- Job: upper arm of a 120 kg robot, joining shoulder axis A2 to elbow axis A3, 830 mm above it. 400 a year.
- Datum: A2 and the robot's middle plane. "Out" is the distance to the right of that plane; angles count upward from forward, arm upright.
- A2 reducer: output face 240 across at 196 out, 16 M16 on a 190 circle. Its case is 325 across to 154 out, then 270 to 184.
- A3 reducer: output face 180 across at 146 out, 16 M12 on a 132 circle. Its case is 250 across to 110 out, then 204 to 134.
- Column buffers, 50 across at 134 out, meet the arm 216 from A2, at 28.5° and 148.5° on the arm. The column's lug between them reaches 160 out, 194 to 249 from A2.
- Forearm buffers meet a 30 mm pin 158 from A3 at 178°, reaching in to 79 out.
- Stay beyond 110 out elsewhere.
- Two M12 gauge cartridges read notches: the column's, 206 from A2 at 228.5° and 160 out, and the forearm's, 168 from A3 at 216° and 109 out. Each is set with its shoulder 28 beyond its notch.
- The arm also carries two covers, an M16 eyebolt, an M8 hose clamp and two M6 earth studs.
- A 26 mm cable bundle runs inside from shoulder to elbow.
- Peak torque: 11,000 N m at A2.
- Welding shop: spatter and water.

The arm must carry 11,000 N m between two offset reducer faces and hide a cable bundle, so it is a hollow box. I sand-cast it in ductile iron: cores form the hollow, the bells over both reducers and the gap under the A2 gauge's lug, and 400 a year pays for the pattern.

The box lies from 112 to 232 mm out, with 14 mm walls that thin to 9 at the rim round the elbow's reducer. It is 372 mm wide at the shoulder, 196 at the waist and 270 at the elbow. The waist's section modulus is about 267 cm³, so even the full peak torque gives only 41 MPa.

Webs 18 and 20 mm thick meet the reducers, each with a register 6 mm deep to centre it. Openings of 220 and 156 mm in the outer face let a socket reach the screws. Two cast ears meet the column's buffers, and a lug holds the elbow's stop pin in a bore 37 mm deep. The cables enter by a slot near the shoulder and leave through an M50 thread below the elbow. The slot also lets water in, and without a drain over a litre would stand below the slot. The wall round the shoulder's bell parts the bottom of the hollow into two corners, so each has an 8 mm drain hole through the inner wall, 125 mm above A2, one 140 mm forward of it and one 140 mm behind. With the arm upright, only a few millilitres stay below them.

CAD program (CadQuery, mm):

```python
"""Link arm. The origin is A2 in the robot's middle plane: x forward, y to the left, z up to A3. The brief's "out" is -y."""

import math
import cadquery as cq

LINK_L = 830
A2_RANGE = (-145, 45)
OVERRUN = 2  # degrees from the ends of this range to the buffers
SHRUNK = 0.03  # the stop pin's bore is this much smaller than the pin
LEAD = 0.5  # lead-in chamfer
STOCK = 3  # machining stock on castings
DRAFT, LEAST_DRAFT = 2, 1.1
PITCH = {5: 0.8, 16: 2}
CLEAR = {12: 13.5, 16: 17.5}


def seat(x, y, z, way, across):
    return cq.Location(cq.Plane(origin=(x, y, z), xDir=across, normal=way))


def up(x=0, y=0, z=0):
    return cq.Location((x, y, z))


def down(x=0, y=0, z=0):
    return seat(x, y, z, (0, 0, -1), (1, 0, 0))


def right(x=0, y=0, z=0):
    return seat(x, y, z, (0, -1, 0), (1, 0, 0))


def left(x=0, y=0, z=0):
    return seat(x, y, z, (0, 1, 0), (1, 0, 0))


def spun(angle, axis=(0, 0, 1)):
    return cq.Location((0, 0, 0), axis, angle)


def polar(r, angle):
    return r * math.cos(math.radians(angle)), r * math.sin(math.radians(angle))


def circle_of(d, count, start=None):
    return tuple(polar(d / 2, (180 / count if start is None else start) + 360 * k / count) for k in range(count))


class Reducer:
    """A cycloidal reducer: z = 0 is the face that its case is screwed to, and its carrier's face lies at z = out."""

    def __init__(self, d, flange, pilot, nose, carrier, out, case_m, carrier_m, carrier_grip, carrier_points):
        self.d = d
        self.flange = flange
        self.pilot = pilot
        self.nose = nose
        self.carrier = carrier
        self.out = out
        self.case_m = case_m
        self.carrier_m = carrier_m
        self.carrier_grip = carrier_grip
        self.carrier_points = carrier_points


MAIN_GEAR = Reducer(325, 46, 270, 76, 240, 88, 12, 16, 18, circle_of(190, 16))
ELBOW_GEAR = Reducer(250, 34, 204, 58, 180, 70, 10, 12, 20, circle_of(132, 16))
REGISTER = 6  # depth of the recess that centres a carrier
A2_SEAT_Y = -108
A2_STOP_AT, A2_LUG_Y = 228.5, -160
A2_STOP_R, A2_STOP_ANGLE, A2_BUFFER_D = 216, 23, 50
LINK_ROWS = ((-112, 186, 98, 135), (-160, 180, 91, 128), (-200, 164, 77, 115), (-232, 130, 54, 96))
LINK_IN, LINK_OUT = LINK_ROWS[0][0], LINK_ROWS[-1][0]
WAIST_Z, WAIST_R = 500, 700
LINK_WALL = 14
LINK_EARS = [(s, A2_STOP_AT + s * (A2_STOP_ANGLE + OVERRUN) + limit + 90) for s, limit in zip((-1, 1), A2_RANGE)]  # side and angle of the faces that meet the A2 buffers
LINK_LUG = (*polar(198, A2_STOP_AT), 30, -164, -204)  # x, z, radius, from y, to y: carries the A2 gauge cartridge
EAR_H, A3_PIN_LUG_H = 46, 44
A3_PIN_AT = 178
A3_PIN_SUNK = 37
A3_LUG_Y = -109
A3_PIN_R, A3_PIN_D = 158, 30
A3_PIN = right(0, LINK_IN, LINK_L) * down(*polar(A3_PIN_R, A3_PIN_AT))
EYE_BOSS_D, EYE_BOSS_L = 36, 42  # behind a lifting thread in a cast wall
LINK_EYE = seat(95, -138, WAIST_Z, (1, -0.15, 0), (0, 0, 1))
A3_SEAT_Y = -76
SHOULDER_COVER_T, ELBOW_COVER_T = 8, 4
WEB_HOLE, WEB_BOSS_D, TOOLING_D, TOOLING_HOLES = 56, 100, 8, circle_of(80, 2, 0)
SHOULDER_OPENING = 220
ELBOW_OPENING = 156
SHOULDER_COVER_SCREWS = (circle_of(236, 6, 0), 5, 16, SHOULDER_COVER_T)  # points, thread, length, grip
ELBOW_COVER_SCREWS = (circle_of(170, 4), 5, 12, ELBOW_COVER_T)
LINK_SLOT = (-20, 290, 44, 140)  # x, z, width, length: the harness goes in here
LINK_GLAND = right(0, LINK_OUT, LINK_L - 130)
LINK_DRAIN_D, LINK_DRAINS = 8, [left(x, LINK_IN, 125) for x in (140, -140)]  # in the hollow's two low corners, for water that enters by the slot
GAUGE_M, GAUGE_TIP, GAUGE_REACH = 12, 26, 28  # a mastering cartridge: its thread, and how far under it the tip of its feeler and the reference notch lie
OVER_NOTCH = up(z=GAUGE_REACH)
A2_MARK = right(y=A2_LUG_Y) * spun(A2_STOP_AT) * up(206)
GAUGE_WELL_D = 26
A3_NOTCH = right(y=A3_LUG_Y) * spun(266) * up(168)
A2_GAUGE = A2_MARK * OVER_NOTCH
A3_GAUGE = up(z=LINK_L) * spun(140 - 90, (0, 1, 0)) * A3_NOTCH * OVER_NOTCH
GLAND_THREAD = 50  # M50 x 1.5
CLAMP_M, LINK_CLAMP = 8, right(10, LINK_OUT, 500)
STUD_M, LINK_STUDS = 6, [right(LINK_SLOT[0], LINK_IN - LINK_WALL, LINK_SLOT[1] - z) for z in (52, 22)]


def belted(circles, place=up(), grow=0):
    """The outline that a belt takes anticlockwise round circles (x, y, r); a negative r is a hollow."""
    circles = [(x, y, r + grow) for x, y, r in circles]
    pairs = list(zip(circles, circles[1:] + circles[:1]))
    normals = [math.degrees(math.atan2(b[1] - a[1], b[0] - a[0]) - math.acos((a[2] - b[2]) / math.dist(a[:2], b[:2]))) for a, b in pairs]

    def on(circle, angle):
        u, v = polar(circle[2], angle)
        return circle[0] + u, circle[1] + v

    outline = cq.Workplane("XY").moveTo(*on(circles[0], normals[-1]))
    for k, (a, b) in enumerate(pairs):
        start, end = normals[k - 1], normals[k]
        sweep = (end - start) % 360 - (360 if a[2] < 0 else 0)
        outline = outline.threePointArc(on(a, start + sweep / 2), on(a, start + sweep)).lineTo(*on(b, end))
    return outline.close().val().moved(place)


def polygon(corners):
    """A closed outline through corners (u, v) or (u, v, fillet radius)."""
    points = [c[:2] for c in corners]
    outline = cq.Sketch().polygon(points + points[:1])
    for corner in corners:
        if len(corner) > 2:
            nearest = cq.selectors.NearestToPointSelector((*corner[:2], 0))
            outline = outline.vertices(nearest).fillet(corner[2]).reset()
    return outline


def placed(body, places):
    return cq.Workplane("XY").newObject([body.val().moved(p) for p in places])


def turned(profile, *places):
    """Revolves the corners (radius, z) about the z axis of each place."""
    return placed(cq.Workplane("XZ").placeSketch(polygon(profile)).revolve(360, (0, 0, 0), (0, 1, 0)), places)


def bore(d, z0, z1, *places):
    return placed(cq.Workplane("XY", origin=(0, 0, z0)).circle(d / 2).extrude(z1 - z0), places)


def seat_bore(d, depth, place):
    """A fitting bore that goes down from the face at place, with its lead-in."""
    return turned([(0, -depth), (d / 2, -depth), (d / 2, -LEAD), (d / 2 + LEAD, 0), (0, 0)], place)


def tapped(place, points, m, length, grip):
    """Blind tapped holes, with the tap drill's run-out and point."""
    thread = math.ceil(length - grip + 1.5 * PITCH[m])
    drilled = math.ceil(thread + 2 * PITCH[m])
    core = round(m - PITCH[m], 1)
    profile = [(0, 1), (m / 2, 1), (m / 2, -thread), (core / 2, -thread), (core / 2, -drilled), (0, -drilled - 0.18 * core)]
    return turned(profile, *[place * up(*p) for p in points])


def drafted(circles, place, height, draft=DRAFT):
    """A belted outline that rises from place with draft."""
    return cq.Solid.makeLoft([belted(circles, place), belted(circles, place * up(z=height), -height * math.tan(math.radians(draft)))])


LINK_HUBS = ((MAIN_GEAR, right(y=A2_SEAT_Y), SHOULDER_OPENING, SHOULDER_COVER_SCREWS), (ELBOW_GEAR, right(0, A3_SEAT_Y, LINK_L), ELBOW_OPENING, ELBOW_COVER_SCREWS))


def link_outline(y, shoulder, waist, elbow, grow=0):
    return belted([(0, 0, shoulder), (waist + WAIST_R, WAIST_Z, -WAIST_R), (0, LINK_L, elbow), (-waist - WAIST_R, WAIST_Z, -WAIST_R)], right(y=y), grow)


def link_skin():
    """The outside of the link arm as cast; it parts at its inner face."""
    skin = cq.Workplane(obj=cq.Solid.makeLoft([link_outline(*row) for row in LINK_ROWS]))
    for s, angle in LINK_EARS:
        tip = A2_STOP_R + A2_BUFFER_D / 2
        ear = [(150, s * 8, 8), (tip - 8, s * 8, 8), (tip - 14, s * 24, 8), (140, s * 90, 8)][::s]
        skin = skin.union(drafted(ear, right(y=LINK_IN) * spun(angle), EAR_H, LEAST_DRAFT))
    for place, r, height in ((A3_PIN, 28, A3_PIN_LUG_H), (A3_GAUGE, 16, 23)):
        x, _, z = place.toTuple()[0]
        skin = skin.union(drafted([(x, z, r), (0.6 * x, z, r + 14)], right(y=LINK_IN), height))
    x, z, r, y0, y1 = LINK_LUG
    return skin.union(drafted([(x, z, r), (0.4 * x, 0.4 * z, 2.4 * r)], right(y=y0), y0 - y1))


def link_prints():
    """The bells over the two reducers with their hand holes, and the harness's slot."""
    x, z, w, length = LINK_SLOT
    prints = [drafted([(x, z + s * (length - w) / 2, w / 2 + 1) for s in (-1, 1)], right(y=LINK_OUT + 20), 55)]
    for gear, place, opening, _ in LINK_HUBS:
        y = place.toTuple()[0][1]
        mouth, top, web = y - LINK_IN, y - LINK_OUT, gear.out + gear.carrier_grip + STOCK
        heads = gear.flange + gear.case_m + 3
        bell = gear.d / 2 + (5 if mouth < gear.flange else 0)
        prints.append(turned([
            (0, mouth - 40), (bell - 1, mouth - 40), (bell + 1, mouth), (bell - 1, heads, 3),
            (gear.pilot / 2 + 8, heads + 2), (gear.pilot / 2 + 4, gear.out - REGISTER - STOCK),
            (gear.carrier / 2 - STOCK, gear.out - REGISTER - STOCK), (gear.carrier / 2 - STOCK - 1, gear.out - STOCK),
            (WEB_HOLE / 2, gear.out - STOCK), (WEB_HOLE / 2, web),
            (opening / 2 - STOCK + 1, web), (opening / 2 - STOCK - 2, top + 35), (0, top + 35)], place))
    return prints


def link_room():
    """The link arm's hollow."""
    levels = (LINK_IN - LINK_WALL, LINK_ROWS[1][0], LINK_ROWS[2][0] + 6, LINK_OUT + LINK_WALL)
    walls = (LINK_WALL, LINK_WALL, LINK_WALL - 1, 5)
    return (
        cq.Workplane(obj=cq.Solid.makeLoft([link_outline(y, *row[1:], -wall) for y, row, wall in zip(levels, LINK_ROWS, walls)]))
        .cut(bore(MAIN_GEAR.d + 38, 0, 200, LINK_HUBS[0][1]))
        .cut(bore(ELBOW_GEAR.d + 28, 0, ELBOW_GEAR.out + ELBOW_GEAR.carrier_grip + STOCK, LINK_HUBS[1][1]))
        .cut(bore(EYE_BOSS_D, -EYE_BOSS_L, 0, LINK_EYE))
    )


link = link_skin().cut(link_room())
for core_print in link_prints():
    link = link.cut(core_print)

for gear, place, opening, cover_screws in LINK_HUBS:
    heads = gear.out + gear.carrier_grip
    link = (
        link.cut(bore(gear.pilot + 6, gear.nose - 2, gear.out - REGISTER, place))
        .cut(seat_bore(gear.carrier, REGISTER, place * down(z=gear.out - REGISTER)))
        .cut(turned([(WEB_BOSS_D / 2, heads), (opening / 2, heads), (opening / 2, 200), (WEB_BOSS_D / 2, 200)], place))
        .cut(bore(TOOLING_D, gear.out, heads + STOCK, *[place * up(*p) for p in TOOLING_HOLES]))
        .cut(bore(CLEAR[gear.carrier_m], gear.out - 1, heads + 1, *[place * up(*p) for p in gear.carrier_points]))
        .cut(tapped(right(0, LINK_OUT, place.toTuple()[0][2]), *cover_screws))
    )

link = (
    link.cut(seat_bore(A3_PIN_D - SHRUNK, A3_PIN_SUNK, A3_PIN))
    .cut(bore(GAUGE_M, -GAUGE_TIP, 0, A2_GAUGE, A3_GAUGE))
    .cut(bore(GAUGE_WELL_D, 0, 20, A2_GAUGE))
    .cut(tapped(LINK_EYE, ((0, 0),), 16, 27, 0))  # for an eyebolt DIN 580 M16
    .cut(bore(CLAMP_M, -LINK_WALL - 1, 1, LINK_CLAMP))
    .cut(bore(STUD_M, -LINK_WALL - 1, 1, *LINK_STUDS))
    .cut(bore(GLAND_THREAD, -LINK_WALL - 1, 1, LINK_GLAND))
    .cut(bore(LINK_DRAIN_D, -LINK_WALL - 1, 1, *LINK_DRAINS))
)

result = link
```
